So that a robot's turret can turn a little more than a full circle before it is stopped, its buffer pushes a swinging piece on the fixed base from one rest to the other. The piece turns on a 20 mm shoulder screw with 21 mm of room along it; on either side a fin's flat face, leaning 12° outward and passing 30 mm from the pivot's axis, backs it from about 160 to 260 mm along its length. The buffer, a 60 mm polyurethane sleeve, meets it about 360 mm from the pivot with 34 kN at the drive's peak torque, and the turret's deck passes over 410 mm from the pivot; 300 are needed a year, for a dusty hall.

Once it leans on a fin, the lever is a short beam that overhangs the fin's top by about 100 mm. So 34 kN bends it with 3.4 kN m. A section 60 mm deep and 20 mm thick has a modulus of 12,000 mm³ and sees 280 MPa. Mild steel would yield; quenched and tempered 42CrMo4 yields at more than twice that.

The depth follows from the fins: with straight sides 30 mm either side of the pivot, the lever lies flat along a fin's face instead of touching at a corner. The thickness leaves 1 mm of play under the screw's head, so it swings freely.

I laser-cut it from plate as a plain slot shape with one 20 mm hole. Through 20 mm of plate a laser leaves a hole rough and tapered by tenths of a millimetre, which could bind on the screw's shoulder. So the laser only marks the hole's centre; the hole is then drilled and reamed to 20 D10, which is 0.07 to 0.15 mm over 20, and kept free of paint. The end's centre lies 375 mm from the pivot, so the straight side runs on past the buffer's contact. The round tip ends at 405 mm, just under the deck.

CAD program (build123d, mm):

```python
"""Stop lever."""

from build123d import *

STOP_LEVER = (375, 60, 20)
PIVOT_SCREW = (20, 25, 16, 22)  # ISO 7379: shoulder and its length, thread and its length
BELOW = (Align.CENTER, Align.CENTER, Align.MAX)


def near(z, at=(0, 0)):
    return Pos(*at, z)


def on(place, points):
    return [place * Pos(*p) for p in points]


def holes(place, points, d, depth):
    with Locations(*on(place, points)):
        Cylinder(d / 2, depth, align=BELOW, mode=Mode.SUBTRACT)


def cut_plate(shape, thickness, *drilled):
    """A flat piece on z = 0; drilled: (points, diameter)."""
    with BuildPart() as plate:
        extrude(shape, thickness, dir=(0, 0, 1))
        for points, d in drilled:
            holes(near(thickness), points, d, thickness)
    return plate.part


long, wide, thickness = STOP_LEVER
with BuildSketch() as sketch:
    SlotCenterPoint((0, long / 2), (0, long), wide)

result = cut_plate(sketch.sketch, thickness, ([(0, 0)], PIVOT_SCREW[0]))
```
